- Covers the drive at one end of a travelling bridge and keeps hands and splinters out.
- Datum: outer face of the end plate, at felt height on the bridge's middle. x runs to the right seen from outside, y up, z outward.
- End plate: 552 wide, from y -203 to 260, with slanting upper corners.
- Motor: x -15 to 115, y -85 to 110, out to z 140. Gearbox below it: down to y -196, out to z 116; its motor flange, from y -100 to -85, is as wide as the motor and reaches z 140. Cables loop to x -130 and y 190.
- Three posts with M6 threads end at z 150, at (-165, -138), (165, -138) and (0, 212).
- Buffers meet the bridge at x -284 and 284; the cover must stay inside that.
- It is in view and gets leaned on.
- 30 a year.

A deep, visible hood at 30 a year suits vacuum forming: one simple male tool and a 6 mm ABS sheet. About 0.48 m² of skin is drawn from a base of 0.23 m², so the sheet thins by half, to the 3 mm drawn on average; the face stays thicker and the side walls get thinner. The male tool sets the inside, which has to meet the posts and clear the drive. The process asks for draft and soft edges, so the walls lean by 3°, the corners have a radius of 45, and the front edge is bevelled by 26.

The outline follows the end plate: 550 wide, which keeps it 9 inside the buffers' line, and 473 high. The face stands 153 out, so its inside meets the posts at 150 and clears the gearbox's motor flange by 10.

Screws through three 6.6 holes pull the face against the posts. The rim stops 0.5 short of the plate, so it neither rattles nor bends the cover as the screws tighten.

A large flat face in thin sheet would drum and give under a hand. A raised field, 25 high, stiffens it between the screws.

The part in CadQuery (millimetres):

```python
"""Left cover."""

import cadquery as cq

CLEAR = {3: 3.4, 4: 4.5, 5: 5.5, 6: 6.6, 8: 9, 10: 11, 12: 13.5}
COVER_HALF = [(235, -208), (275, -168), (275, 45), (175, 235), (125, 265)]
PANEL_HALF = [(195, -100), (220, -75), (220, 40), (135, 192)]
COVER_DEPTH, COVER_BEVEL, PANEL_RISE, COVER_WALL, DRAFT = 153, 26, 25, 3, 3
COVER_SCREWS = [(-165, -138), (165, -138), (0, 212)]
RIM_GAP = 0.5  # a cover stands on its three standoffs, with its rim this far off the plate


def both_halves(half):
    return half + [(-a, b) for a, b in half[::-1]]


def outline(points, radius):
    """A polygon with rounded corners."""
    return cq.Sketch().polygon(points + points[:1]).vertices().fillet(radius)


def end_cover_skin():
    skin = (
        cq.Workplane("XY")
        .placeSketch(outline(both_halves(COVER_HALF), 45))
        .extrude(COVER_DEPTH, taper=DRAFT)
        .faces(">Z")
        .edges()
        .chamfer(COVER_BEVEL)
    )
    # both rims of the bevel
    skin = (
        skin.edges()
        .filter(lambda e: e.Center().z > 1 and e.BoundingBox().zlen < 1)
        .fillet(8)
    )
    panel = (
        cq.Workplane("XY", origin=(0, 0, COVER_DEPTH))
        .placeSketch(outline(both_halves(PANEL_HALF), 30))
        .extrude(PANEL_RISE, taper=25)
    )
    skin = skin.union(panel).faces(">Z").edges().fillet(8)
    # the foot of the raised panel
    ledge = skin.faces("|Z").faces(">Z[-2]").val()
    return skin.newObject(ledge.innerWires()[0].Edges()).fillet(4)


def make_left_cover():
    screw_holes = (
        cq.Workplane("XY", origin=(0, 0, COVER_DEPTH))
        .pushPoints(COVER_SCREWS)
        .circle(CLEAR[6] / 2)
        .extrude(-COVER_WALL)
    )
    return (
        end_cover_skin()
        .solids()
        .faces("<Z")
        .shell(-COVER_WALL)
        .cut(cq.Workplane("XY").box(600, 600, 2 * RIM_GAP))
        .cut(screw_holes)
    )


result = make_left_cover()
```
